- Stores 3 m of 1.2 mm tether for a floating antenna. The tether has to lay itself, and its radius on the reel should stay above 14 mm.
- Datum: reel axis and the lower face of a servo horn; z up. The tether leaves level at z = 0.8 and meets its sheave 46 from the axis.
- Horn: 20 in diameter, above the datum, four M3 threads on a 14 circle, 2.5 deep. The head of its centre screw, 5.7 across and 1.65 high, stands below z = 0.
- Housing: bore 59.2, floor at z = -3.9 outside 21.9 radius, lid at z = 5.1.
- Below: a bar that carries a slip ring, top face at z = -7.2, held by two 2.2 mm tapping screws at ±17.5 that reach 4.5 into the reel. A 14 x 5 x 4 connector is glued flat under the reel, beside the bar, its middle 11.5 from the axis.
- Torque: 0.35 N m in service, 1 N m stalled; 60 rpm.
- Wet, fresh water. Two a year.

A wide drum would need a traverse. This one is 4 mm wide, so only three turns lie side by side and the tether lays itself. On a 28 mm drum, nine layers hold about 3.3 m, and the outermost ends at 24.8 mm radius. The 58 mm flanges stand 4.2 mm above that and leave 0.6 mm to the housing, too little for the tether.

The horn sits in a 20.3 mm recess that centres the reel. Four M3 screws pass a 2.7 mm web; at stall each takes 36 N (1 N m / 4 / 7 mm). The centre hole clears the horn's own screw.

Two bosses, 4.5 mm long, reach down to the slip ring's bar and leave room for the 4 mm connector. An 8 x 2.2 mm slot beside the drum brings the tether's inner end up through the lower flange, under which its cord is knotted.

It is sintered in PA12, so flanges and bosses need no support.

The part in CadQuery (millimetres):

```python
"""Reel. Screwed to the servo's horn. Nothing stands out between its flanges or above them.

The horn's lower face, the brief's datum, lies at z = 5.9 here.
"""

import cadquery as cq

M3_CLEAR = 3.4
BUTTON_HEAD_D = 5.7
SLIP = 0.3
LEAD_IN = 0.4
TETHER_D = 1.2
DRUM_D, DRUM_W, FLANGE_D, FLANGE_T, REEL_Z = 28, 4, 58, 1.5, 3.2  # so narrow that it lays itself, at a fleet angle under 2 deg; the flanges stand 3.5 tethers over the last layer
DRUM_Z, REEL_TOP = REEL_Z + FLANGE_T + DRUM_W / 2, REEL_Z + DRUM_W + 2 * FLANGE_T
BRIDGE_R = 17.5
BRIDGE_Z = -3.3
BRIDGE_W = 6
BRIDGE_T = 2
BRIDGE_PILOT = 1.7
BRIDGE_SCREW_L = 6.5
TETHER_SLOT_ANGLE = 30
SERVO_EAR_T = 2.5
SERVO_UP = 10
SERVO_BOSS_H = 1.6
SPLINE_H = 3.8
SERVO_SEAT_Z = 20
HORN_D = 20
HORN_WEB = 1.2
HORN_PCD = 14
HORN_Z = SERVO_SEAT_Z + SERVO_EAR_T - SERVO_UP - SERVO_BOSS_H - SPLINE_H - HORN_WEB

drum, flange, low, high = DRUM_D / 2, FLANGE_D / 2, DRUM_Z - DRUM_W / 2, DRUM_Z + DRUM_W / 2
hole, pilot, foot = BUTTON_HEAD_D / 2 + 0.4, (HORN_D + SLIP) / 2, BRIDGE_Z + BRIDGE_T

reel = (
    cq.Workplane("XZ")
    .polyline([
        (hole, REEL_Z), (flange, REEL_Z), (flange, low - LEAD_IN), (flange - 2, low), (drum, low), (drum, high), (flange - 2, high), (flange, high + LEAD_IN), (flange, REEL_TOP),
        (pilot + LEAD_IN, REEL_TOP), (pilot, REEL_TOP - LEAD_IN), (pilot, HORN_Z), (hole, HORN_Z),
    ])
    .close()
    .revolve(360, (0, 0, 0), (0, 1, 0))
)

horn_screws = cq.Workplane("XY").polarArray(HORN_PCD / 2, 45, 360, 4).circle(M3_CLEAR / 2).extrude(REEL_TOP)
reel = reel.cut(horn_screws)

bridge_feet = cq.Workplane("XY", origin=(0, 0, foot)).polarArray(BRIDGE_R, 0, 360, 2)
reel = reel.union(bridge_feet.circle(BRIDGE_W / 2).extrude(REEL_Z - foot))
bridge_pilots = (
    cq.Workplane("XY", origin=(0, 0, foot))
    .polarArray(BRIDGE_R, 0, 360, 2)
    .circle(BRIDGE_PILOT / 2)
    .extrude(BRIDGE_SCREW_L - BRIDGE_T + 0.5)
)
reel = reel.cut(bridge_pilots)

# the tether's inner end comes up through the flange, under which its cord is knotted
tether_slot = (
    cq.Workplane("XY", origin=(0, 0, REEL_Z))
    .center(drum + TETHER_D, 0)
    .slot2D(8, 2 * TETHER_D - 0.2, 90)
    .extrude(FLANGE_T)
    .rotate((0, 0, 0), (0, 0, 1), TETHER_SLOT_ANGLE)
)
reel = reel.cut(tether_slot)

result = reel
```
